In an air clamp's toggle, this shaft joins the piston's coupling to two links and carries a track roller at each end. Distances are from its mid-length: the coupling's hardened bushing, 24.43 mm in the bore, covers 6.3 mm to each side; a 6 mm thick link, bored to suit the shaft and pressed on for good, has its centre at 9.5 mm; and a needle roller without an inner ring, 22.245 mm in the bore, runs from 12.7 to 27 mm. When locked, each roller pushes with 21.8 kN at 19.85 mm and the link beside it pushes back. The coupling swings on the shaft through about 90° each stroke, and nobody will grease it in service. The maker needs 2,000 a year.

The needles run straight on this shaft, so it has to be as hard as a bearing ring: 100Cr6, turned, hardened to about 60 HRC and ground.

The diameters step down outward, so everything goes on from the ends. The middle is 24.4 mm across and 13 mm long. It runs in the coupling's bushing, and its ends are collars that stop the links 0.2 mm clear of the coupling on each side. The link seats are 22.4 mm, and the raceways 22.225 mm, so a link slides over a raceway without scoring it.

The greatest bending is at the links: 21.8 kN × 10.35 mm = 226 Nm, which gives 204 MPa on the 22.4 mm seat, low for this steel. A groove 1.6 mm wide and 0.5 mm deep round the middle stores grease from assembly. The ends have 0.5 mm chamfers.

CAD program (CadQuery, mm):

```python
"""Roller shaft."""

import cadquery as cq

ARM_T = 25
LINK_T = 6
COLLAR_L, GREASE_GROOVE = ARM_T - 2 * LINK_T, (1.6, 0.5)  # the links are pressed up to the collars; groove: width, depth
ROLLER_W = 14.3
JOURNAL = 22.225
SHAFT_D = 24.4
SHAFT_SEAT = 22.4
SHAFT_STEPS = [(SHAFT_D, COLLAR_L), (SHAFT_SEAT, ARM_T), (JOURNAL, ARM_T + 2 * ROLLER_W)]  # the links pass clear over the raceways
BREAK = 0.5


def groove(root, width, mouth):
    return cq.Workplane("XY").circle(mouth / 2).circle(root / 2).extrude(width / 2, both=True)


(d, _), (width, depth) = SHAFT_STEPS[0], GREASE_GROOVE

pin = cq.Workplane("XY")
for diameter, length in SHAFT_STEPS:
    pin = pin.union(cq.Workplane("XY").cylinder(length, diameter / 2))

pin = pin.faces("<Z or >Z").edges().chamfer(BREAK)
result = pin.cut(groove(d - 2 * depth, width, d + 1))
```
